We need the sheet insulation between coil and steel inside each stator slot of a 200 V servo motor. With twelve slots, that makes 240,000 a year.

The stack is 48 mm long. From the motor's axis, the slot lies between two teeth 5.8 mm wide, set 30° apart. It runs from the tooth tips' backs, 22.3 mm out along each tooth, to a bottom at radius 33.9, with corner radii of 0.7 mm and a mouth 2.8 mm wide. At both ends a moulded skirt lines the slot flush with its walls, 1.9 mm deep.

A winding needle lays 0.75 mm wire through the mouth while the liner is in place, and a closing strip follows afterwards. Every tenth of thickness costs copper. The winding may reach about 140 °C, and is tested at 1500 V to the steel.

The slot has one section along its whole length, so the liner can be flat PET strip, folded to shape and cut off. The PET must be a grade rated for the winding's heat.

A thickness of 0.32 mm leaves the copper its room. At 1500 V it sees 1500 / 0.32 = 4.7 kV/mm, which polyester film stands with a good margin.

The strip follows the slot's walls and then folds over the backs of the tooth tips. Its lips leave a gap of 2.4 mm in a mouth of 2.8 mm, so they stand 0.2 mm over each steel edge and keep the wire from scraping it as it enters. They also give the closing strip something to lap.

At 50 mm long, it stands 1 mm out at each end. Behind it, creepage runs 1 mm to the stack's face and 1.9 mm along the skirt.

The model, in build123d:

```python
"""Slot liner."""

from math import cos, radians, sqrt, tan
from build123d import *

TEETH = 12
TOOTH_PITCH = 360 / TEETH
SHEET_T = 0.5
SHEETS = 96
STACK_L = SHEETS * SHEET_T
TOOTH_W = 5.8
TIP_X = 22.3  # back of the tooth tip
YOKE_R = 33.9
SLOT_R = 0.7
LINER_T = 0.32
LINER_OVER = 1
LINER_GAP = 2.4  # between its lips, which stand over the tooth tips


def slope(angle):
    return tan(radians(angle))


def in_slot(x, y):
    """A point that is measured along and across a tooth, seen from the slot beside it, which lies along +x."""
    return tuple(Vector(x, y).rotate(Axis.Z, -TOOTH_PITCH / 2))[:2]


def beside_lane(x, lane):
    """How far from a tooth's middle, at x along it, a lane of this width in the middle of the slot begins."""
    return x * slope(TOOTH_PITCH / 2) - lane / 2 / cos(radians(TOOTH_PITCH / 2))


def slot_room(wider=0.0):
    """The slot that lies along +x, without its mouth; wider moves all its sides outward."""
    x, y, r = TIP_X - wider, TOOTH_W / 2 - wider, YOKE_R + wider
    lower = [in_slot(x, y), in_slot(sqrt(r * r - y * y), y)]
    upper = [(a, -b) for a, b in lower]
    with BuildSketch() as room:
        with BuildLine():
            Polyline(*lower[::-1], in_slot(x, beside_lane(x, 0)), *upper)
            ThreePointArc(upper[1], (r, 0), lower[1])
        make_face()
        fillet([v for v in room.vertices() if abs(v.Y) > 1], SLOT_R + wider)
    return room.sketch


def slot_mouth(width):
    with BuildSketch() as mouth:
        with Locations((TIP_X, 0)):
            Rectangle(5, width)
    return mouth.sketch


with BuildPart() as liner:
    with BuildSketch():
        add(slot_room())
        add(slot_room(-LINER_T), mode=Mode.SUBTRACT)
        add(slot_mouth(LINER_GAP), mode=Mode.SUBTRACT)
    extrude(amount=STACK_L + 2 * LINER_OVER)

result = liner.part
```
